- On top of a toy's gearbox, one shaft must drive two brushes in opposite directions. This part pulls one brush's belt and turns a neighbouring pulley for the other.
- Datum: the shaft's shoulder, z up.
- Shaft: 2.0 mm, knurled to 2.18 mm, above a 3 mm shoulder at z = 0, ending at z = 6.9. It turns at 375 rpm.
- Neighbour: a PA6 pulley on a parallel axis 10.5 mm away, with 21 teeth, module 0.5, from z = 0 to 3. It must turn at equal speed. Its flanges are 9.4 mm across.
- Belt: 1.2 mm square rubber, its middle at z = 5.2, to a 16 mm pulley 55 mm away. The brush should make about 180 rpm.
- A fixed pad lies at z = -0.2. Above, 11 mm are free.
- Torque about 3 N mm in all.
- 200,000 a year.

Gear and pulley are moulded as one piece, since both turn with the same shaft and one pressing then fixes both.

- **Gear:** 21 teeth, 3 mm wide, equal to its neighbour. Acetal runs here against PA6.
- **Groove:** 7 mm at its floor. Measured at the belt's middle the ratio is 8.2/17.2, which brings 375 rpm down to 179 rpm.
- **Flanges:** 9.4 mm across, 1.2 mm over the groove's floor, so they hold the belt's full thickness. They pass the neighbour's flanges with 1.1 mm to spare.
- **Bore:** 1.98 mm right through all 7 mm, pressed down to the shoulder. That sets the height of teeth and groove together and keeps the gear 0.2 mm off the pad.
- **Mould:** two slides form the groove. A ring-shaped pocket from below thins the gear's middle against sinking. The gate is on top, where nothing rubs.

CAD program (build123d, mm):

```python
"""Drive pulley."""

from math import acos, cos, pi, radians, sin, tan
from build123d import *

HUB_D = 4.4
PRESS_D = 1.98  # grips on the shaft's straight knurl, 2.18 over its crests
LEAD_IN = 0.3
MODULE, PRESSURE_ANGLE, THINNING = 0.5, 20, 0.06
PULLEY_TEETH = 21
GEAR_W = 3
TOP_GEAR_Z = 35.8
BELT_Z = 41
BELT_T = 1.2
SMALL_PULLEY_D = 7
FLANGE = 1.2
CUT = Mode.SUBTRACT
CENTRE = [(0, 0)]


def turned(*points):
    """A closed profile of (radius, z) or (radius, z, blend) revolved about z."""
    with BuildPart() as solid:
        with BuildSketch(Plane.XZ) as profile:
            Polygon(*[p[:2] for p in points], align=None)
            for r, z, blend in (p for p in points if len(p) == 3 and p[2]):
                fillet(profile.vertices().sort_by_distance((r, z, 0))[0], blend)
        revolve(axis=Axis.Z)
    return solid.part


def holes(places, d, mouth_z, end_z, lead_in=0, angle=0):
    """Holes with a chamfer at the mouth; an angle narrows them toward the end."""
    way, end_r = (1 if end_z > mouth_z else -1), d / 2 - abs(end_z - mouth_z) * tan(radians(angle))
    mouth = [(d / 2 + lead_in, mouth_z), (d / 2, mouth_z + way * lead_in)] if lead_in else [(d / 2, mouth_z)]
    pin = turned((0, mouth_z), *mouth, (end_r, end_z), (0, end_z))
    with Locations(*places):
        add(pin, mode=CUT)


def toothed(teeth, flank):
    """A gear's outline with a tooth on the x axis; flank lists (radius, half angle) from root to tip."""
    def at(r, angle):
        return r * cos(angle), r * sin(angle)

    (root_r, root_a), (tip_r, _), pitch = flank[0], flank[-1], 2 * pi / teeth
    with BuildSketch() as outline:
        with BuildLine():
            for k in range(teeth):
                rise, fall = ([at(r, k * pitch + way * a) for r, a in flank] for way in (-1, 1))
                for side in (rise, fall):
                    if len(side) == 4:
                        Line(*side[:2])
                    if len(side) <= 4:
                        ThreePointArc(*side[-3:])
                    else:
                        Spline(*side)
                ThreePointArc(rise[-1], at(tip_r, k * pitch), fall[-1])
                ThreePointArc(fall[0], at(root_r, (k + 0.5) * pitch), at(root_r, (k + 1) * pitch - root_a))
        make_face()
    return outline.sketch


def flank_points(root, base, tip, half_angle):
    """Three points of an involute, and a radial foot where the root lies well under the base circle."""
    if base - root < 0.05 * (tip - root):
        return [(r, half_angle(max(r, base))) for r in (root, (root + tip) / 2, tip)]
    return [(root, half_angle(base))] + [(r, half_angle(r)) for r in (base, (base + tip) / 2, tip)]


def spur_outline(teeth, shift=0, addendum=1):
    alpha, pitch_r = radians(PRESSURE_ANGLE), MODULE * teeth / 2
    base_r = pitch_r * cos(alpha)
    half = (MODULE * (pi / 2 + 2 * shift * tan(alpha)) - THINNING) / (2 * pitch_r)

    def half_angle(r):
        return half + tan(alpha) - alpha - tan(acos(base_r / r)) + acos(base_r / r)

    return toothed(teeth, flank_points(pitch_r + MODULE * (shift - 1.25), base_r, pitch_r + MODULE * (shift + addendum), half_angle))


def gear_pocket(outer_r, mouth_z, floor_z):
    """A ring cored out between hub and rim."""
    return turned((HUB_D / 2, mouth_z), (outer_r, mouth_z), (outer_r - 0.05, floor_z), (HUB_D / 2 + 0.05, floor_z))


def grooved(root_d, z):
    """Profile of a pulley's rim from bottom to top, its groove's middle at z."""
    root_r, half = root_d / 2, BELT_T / 2 + 0.1
    return [(root_r + FLANGE, z - half - 1.1), (root_r + FLANGE, z - half - 0.25), (root_r, z - half),
            (root_r, z + half), (root_r + FLANGE, z + half + 0.25), (root_r + FLANGE, z + half + 1.1)]


bore_d = PRESS_D

rim = grooved(SMALL_PULLEY_D, BELT_Z - TOP_GEAR_Z)
with BuildPart() as pulley:
    extrude(spur_outline(PULLEY_TEETH), GEAR_W)
    add(turned((0, GEAR_W), (rim[0][0] - 0.3, GEAR_W), (rim[0][0] - 0.3, rim[0][1]), *rim, (0, rim[-1][1])))
    add(gear_pocket(SMALL_PULLEY_D / 2, 0, GEAR_W - 0.5), mode=CUT)
    holes(CENTRE, bore_d, 0, rim[-1][1], LEAD_IN)

result = pulley.part
```
